- Former and insulation for the coil of a 24 V holding brake.
- It sits in a ring groove in a steel magnet yoke: 93 mm inside, 129 mm outside, 14.5 mm deep. A moving armature closes on the yoke's face, so nothing may stand out of the groove.
- It is wound outside the yoke with 555 turns of 0.5 mm enamelled wire, about 0.56 mm over the enamel, then put in and potted.
- The coil gives off 34 W and can reach 140 °C.
- One per brake, 20,000 a year.

Wire needs the groove's space more than plastic does. Packed square, 555 turns take 555 × 0.56² = 174 mm², so the walls have to be thin. Glass-filled flame-retardant PBT moulds at about 1.2 mm and keeps its shape under winding tension and heat.

The bobbin is 93.3 mm inside and 128.7 mm outside, 0.15 mm clear of the groove on each side, which lets it drop in. It is 14 mm long and so ends 0.5 mm below the yoke's face. The winding room is 16.4 mm deep and 11.2 to 12 mm wide, about 190 mm².

The flanges thin from 1.4 mm at the barrel to 1.0 mm at the rim. That taper lets two side cores draw out of the winding room. The bore opens by 0.2 mm a side toward one end for the same reason, and 0.5 mm fillets strengthen the flange roots.

The part in CadQuery (millimetres):

```python
"""Brake bobbin."""

import cadquery as cq

COIL_GROOVE = (93, 129, 14.5)  # inside, outside, depth
BOBBIN_WALL, BOBBIN_PLAY, BOBBIN_LENGTH = 1.2, 0.15, 14

BOBBIN_BORE, BOBBIN_RIM = COIL_GROOVE[0] / 2 + BOBBIN_PLAY, COIL_GROOVE[1] / 2 - BOBBIN_PLAY
BOBBIN_BARREL = BOBBIN_BORE + BOBBIN_WALL + 0.1
BOBBIN_TAPER = 0.2

bobbin = (
    cq.Workplane("XZ")
    .polyline([
        (BOBBIN_BORE, 0), (BOBBIN_RIM, 0), (BOBBIN_RIM, BOBBIN_WALL - BOBBIN_TAPER), (BOBBIN_BARREL, BOBBIN_WALL + BOBBIN_TAPER),
        (BOBBIN_BARREL, BOBBIN_LENGTH - BOBBIN_WALL - BOBBIN_TAPER), (BOBBIN_RIM, BOBBIN_LENGTH - BOBBIN_WALL + BOBBIN_TAPER),
        (BOBBIN_RIM, BOBBIN_LENGTH), (BOBBIN_BORE + BOBBIN_TAPER, BOBBIN_LENGTH)])
    .close()
    .revolve(360, (0, 0, 0), (0, 1, 0))
    .edges("%CIRCLE")
    .edges(cq.selectors.RadiusNthSelector(2))  # both ends of the barrel
    .fillet(0.5)
)

result = bobbin
```
